The foot carries a robot arm of about 25 kg on its base plate and lets the supply cable in. Datum: centre of the sole.

- Above: a joint's round output, 99.96 mm across, whose end face lies 41.5 mm up. The joint's turning body begins 54.5 mm up. Ten M4 threads point outward from the output at 47.5 mm, the first at 18° from the connector and then every 36°.
- A rubber band, 12 mm wide and 1.5 mm thick, covers those screws and ends flush at 116 mm diameter.
- Below: a 1 mm insulating sheet on a flat plate with four M8 threads on a 150 mm circle, at 45° to the connector. Each bolt has a 12 mm insulating sleeve and a 28 mm insulating washer. The foot must stay within 96 mm of the axis.
- Side: a panel connector, M20 × 1.5, 25 mm across flats. Its wires are tied and earthed inside, and fitted from below.
- Loads: 200 N·m of twist and 200 N·m of tilt.
- IP54; 500 a year.

A hollow body with a side connector and bolt pockets suits a casting. At 500 a year I sand cast it in A356 round a core, machine the seats and paint it.

The rim is 182 mm across. Two shallow cuts across the sole, 72 mm wide and 1.5 mm deep, leave four pads under the bolts, so it cannot rock on a high middle. Tilt adds 4 × 200/(4 × 0.15) = 1.3 kN to the worst bolt. The bolt seats lie 7 mm above the sole, in 28.5 mm counterbores that clear the insulating washers.

On top, a 100 mm bore, 12 mm deep, takes the joint's output, which stands on its floor. The step for the band leaves a 6.5 mm wall for countersunk M4 screws.

The hollow opens 108 mm wide below, room enough to wire the connector. A rib inside takes the cable tie and the M4 earth screw. A recess 131 mm across, with a step for an O-ring, takes a closing cover on six M3 screws.

CAD program (CadQuery, mm):

```python
"""Foot."""

import cadquery as cq

SHOULDER_H = 122  # sole to the axis of the arm's second joint
LEAD_IN = 0.5

# the large joint, whose port is on top of the foot
JOINT_R, SEAM = 58, 68.5
BAND_W, BAND_T = 12, 1.5
SPIGOT, PORT_BORE = 100, 92
PORT_SCREWS = (10, 4)  # count, size

FOOT_D, FOOT_RIM, FOOT_PCD, FOOT_SEAT, FOOT_RELIEF = 182, 21, 150, 13, (72, 1.5)
FOOT_H = SHOULDER_H - SEAM
FOOT_BLEND, FOOT_SPOT = 8, (28.5, 6)  # between rim and cone; the bolts' counterbores
BUSH_D = 12
FOOT_RIB, EARTH_X = ((16, 11, 15), (50, 12, 12)), 38  # a rib inside, by corner and size, for the loom's tie and the earth screw
FOOT_POCKET = (20, 1.5)  # a bolt pocket lies over each pad: radius of its corner, and round its floor
FOOT_BOSS = (74, 76, 39.5, 10)  # connector boss: face, width, height, top corners
FOOT_RECESS = (131, 4.5)
FOOT_COVER_PCD = 122
FOOT_RING_STEP = (114, 1.5)
FOOT_HOLLOW, INLET_Z = 108, 21
INLET_D = 20
PITCH = {2: 0.4, 2.5: 0.45, 3: 0.5, 4: 0.7, 5: 0.8, 6: 1, 8: 1.25}
CLEAR = {2: 2.4, 2.5: 2.9, 3: 3.4, 4: 4.5, 5: 5.5, 6: 6.6, 8: 9}
SUNK_HEAD, SUNK = 2.24, 0.3  # a countersunk head over its shank, and how far it lies under the face


def turned(*corners, z=0):
    """A solid of revolution about Z through corners (radius, height)."""
    return cq.Workplane("XZ", origin=(0, 0, z)).polyline(corners).close().revolve(360, (0, 0), (0, 1))


def port_cut():
    """What is machined from a port: the spigot's bore and the band's step."""
    bore, step = SPIGOT / 2, JOINT_R - BAND_T
    return turned((0, -BAND_W), (bore, -BAND_W), (bore, -LEAD_IN), (bore + LEAD_IN, 0), (step, 0),
                  (step, -BAND_W), (JOINT_R + 1, -BAND_W), (JOINT_R + 1, 1), (0, 1), z=FOOT_H)


def port_screw():
    """The countersunk hole of one port screw, along X."""
    _, size = PORT_SCREWS
    face, r = JOINT_R - BAND_T, CLEAR[size] / 2
    head = (SUNK_HEAD * size + 2 * SUNK) / 2 + 0.5
    inner = face - (JOINT_R - SPIGOT / 2)
    return (
        cq.Workplane("XZ", origin=(0, 0, FOOT_H - BAND_W / 2))
        .polyline([(inner, 0), (inner, r), (face + 0.5 - (head - r), r), (face + 0.5, head), (face + 0.5, 0)])
        .close()
        .revolve(360, (0, 0), (1, 0))
    )


def foot_skin():
    """The outside, before the connector's face is cut."""
    (face, width, high, round_), (corner, floor) = FOOT_BOSS, FOOT_POCKET
    neck, apart = FOOT_H - BAND_W - 0.5, FOOT_RELIEF[0] + FOOT_D / 2
    pocket = cq.Sketch().rarray(apart, apart, 2, 2).rect(FOOT_D / 2, FOOT_D / 2).reset().vertices().fillet(corner)
    pockets = (
        cq.Workplane("XY", origin=(0, 0, FOOT_SEAT))
        .placeSketch(pocket)
        .extrude(FOOT_H, taper=-1.5)
        .faces("<Z")
        .edges()
        .fillet(floor)
    )
    boss = (
        cq.Workplane("XY")
        .box(face + 4, width, high, centered=(False, True, False))
        .edges("|X and >Z")
        .fillet(round_)
    )
    body = (
        turned((0, 0), (FOOT_D / 2, 0), (FOOT_D / 2 - 0.6, FOOT_RIM), (JOINT_R, neck), (JOINT_R - 1, FOOT_H), (0, FOOT_H))
        .edges(cq.selectors.RadiusNthSelector(-2))
        .fillet(FOOT_BLEND)
    )
    return body.union(boss).cut(pockets)


def foot_room():
    """The hollow under the foot."""
    room = turned((0, -5), (FOOT_HOLLOW / 2, -5), (FOOT_HOLLOW / 2 - 1, 30), (PORT_BORE / 2 + 0.5, 36),
                  (PORT_BORE / 2 - 0.5, FOOT_H + 5), (0, FOOT_H + 5))
    rib = cq.Workplane("XY").box(*FOOT_RIB[1], centered=False).translate(FOOT_RIB[0])
    return room.cut(rib)


foot = foot_skin().cut(foot_room())
foot = foot.cut(cq.Workplane("YZ", origin=(FOOT_BOSS[0], 0, 0)).rect(2 * FOOT_D, 2 * FOOT_D).extrude(FOOT_D))

# the sole stands on four pads
relief = cq.Workplane("XY").box(2 * FOOT_D, *FOOT_RELIEF, centered=(True, True, False))
foot = foot.cut(relief).cut(relief.rotate((0, 0, 0), (0, 0, 1), 90))
foot = foot.cut(cq.Workplane("XY").circle(FOOT_RECESS[0] / 2).extrude(FOOT_RECESS[1]))
foot = foot.cut(cq.Workplane("XY").circle(FOOT_RING_STEP[0] / 2).extrude(FOOT_RECESS[1] + FOOT_RING_STEP[1]))

# port
foot = foot.cut(port_cut())
screw = port_screw()
for k in range(PORT_SCREWS[0]):
    foot = foot.cut(screw.rotate((0, 0, 0), (0, 0, 1), 360 * (k + 0.5) / PORT_SCREWS[0]))

# bolts
foot = (
    foot.copyWorkplane(cq.Workplane("XY", origin=(0, 0, FOOT_SEAT)))
    .polarArray(FOOT_PCD / 2, 45, 360, 4)
    .cboreHole(BUSH_D, *FOOT_SPOT, depth=FOOT_SEAT)
)

# earth
(_, rib_y, rib_z), (_, rib_wide, rib_high) = FOOT_RIB
foot = (
    foot.copyWorkplane(cq.Workplane(cq.Plane((EARTH_X, rib_y + rib_wide / 2, rib_z), (1, 0, 0), (0, 0, -1))))
    .cboreHole(4, rib_wide + 3, 1.5, depth=rib_high)
)

# inlet
foot = (
    foot.copyWorkplane(cq.Workplane("YZ", origin=(FOOT_BOSS[0], 0, INLET_Z)))
    .hole(INLET_D, FOOT_BOSS[0] - FOOT_HOLLOW / 2 + 3)
)

# cover
foot = (
    foot.copyWorkplane(cq.Workplane(cq.Plane((0, 0, FOOT_RECESS[1]), (1, 0, 0), (0, 0, -1))))
    .polarArray(FOOT_COVER_PCD / 2, 30, 360, 6)
    .hole(3, 5.5)
    .polarArray(FOOT_COVER_PCD / 2, 30, 360, 6)
    .hole(3 - PITCH[3], 5.5 + 2 * PITCH[3])
)

result = foot
```
